Needed: a hand-operated closure that seals a UV lamp into its holder and lets it go again for a lamp change. A disinfection tower has twelve, so 1,800 are made a year.

Datum: the holder's flat shoulder, 40 mm in diameter, on the lamp's axis.

- The holder is stainless steel, and its neck rises 11 mm from the shoulder. It carries an M24 x 1 thread from 2.5 mm upwards and has a 19 mm bore.
- The lamp's ceramic base is 18.5 mm in diameter and continues to 31 mm above the shoulder. This part must slip over it.
- An 18 x 2 O-ring lies on the neck's end, round the base. It must seal against both.
- The squeeze must not depend on how hard the user tightens.
- The next lamp is 56 mm away.
- Splashes, disinfectant and UV-C; opened perhaps once a year by hand.

One ring has to seal on two surfaces at right angles, so the nut presses it with a 45° cone. Neck, lamp base and cone form a triangle with 2.8 mm legs. Its inscribed circle is 1.64 mm across, which squeezes the 2 mm cord by 18%.

That figure holds only if the nut always stops at the same height. It therefore runs down to the holder's shoulder, and 0.6 mm stays free above the neck. Tightening harder does not crush the ring or load the ceramic.

The thread is 8.5 mm long and ends in a small relief. Above the cone a 19 mm bore passes the 18.5 mm base with 0.25 mm all round. The outside is 29 mm in diameter and 16 mm high: enough height to grip, and 27 mm to the next nut for fingers. On a smooth nut, wet or gloved fingers can slip in the last 0.6 mm of travel, where the nut squeezes the ring. The outside therefore has a straight knurl, 1 mm in pitch, 0.5 mm deep and 29 mm over the crests, which runs out in the chamfers. It leaves 2 mm of wall over the thread and 1.8 mm over the relief.

It is turned from brass, which runs on a stainless thread without galling, and nickel plated against disinfectant.

CAD program (CadQuery, mm):

```python
"""Lamp nut. Screwed down to the shoulder, its cone presses the O-ring onto both the holder's neck and the lamp's base; one turn back frees the lamp."""

import cadquery as cq

BASE_D = 18.5
LAMP_BORE = 19
NECK_D = 24
NECK_H = 11
NUT_D, NUT_H = 29, 16
KNURLS, KNURL_DEPTH = 90, 0.5  # grooves 1 mm apart; both outer chamfers are larger than their depth, so that they run out there
NUT_THREAD, NUT_GAP = 8.5, 0.6
GLAND_SIDE = 2.8

CONE = BASE_D / 2 + NECK_H + GLAND_SIDE  # radius plus height, all along the nut's 45 degree cone
NUT_PROFILE = [(NECK_D / 2, 0.3), (NECK_D / 2 + 0.3, 0),
               (NUT_D / 2 - 0.7, 0), (NUT_D / 2, 0.7),
               (NUT_D / 2, NUT_H - 1), (NUT_D / 2 - 1, NUT_H),
               (LAMP_BORE / 2 + 0.8, NUT_H), (LAMP_BORE / 2, NUT_H - 0.8),
               (LAMP_BORE / 2, CONE - LAMP_BORE / 2), (CONE - NECK_H - NUT_GAP, NECK_H + NUT_GAP),
               (NECK_D / 2 + 0.2, NECK_H + NUT_GAP), (NECK_D / 2 + 0.2, NUT_THREAD), (NECK_D / 2, NUT_THREAD)]

knurls = (
    cq.Workplane("XY")
    .polarArray(NUT_D / 2, 0, 360, KNURLS)
    .polygon(4, 2 * KNURL_DEPTH)  # a square on its corner, which cuts a 90 degree groove
    .extrude(NUT_H)
)

nut = (
    cq.Workplane("XZ")
    .polyline(NUT_PROFILE).close()
    .revolve(360, (0, 0, 0), (0, 1, 0))
    .cut(knurls)
)

result = nut
```
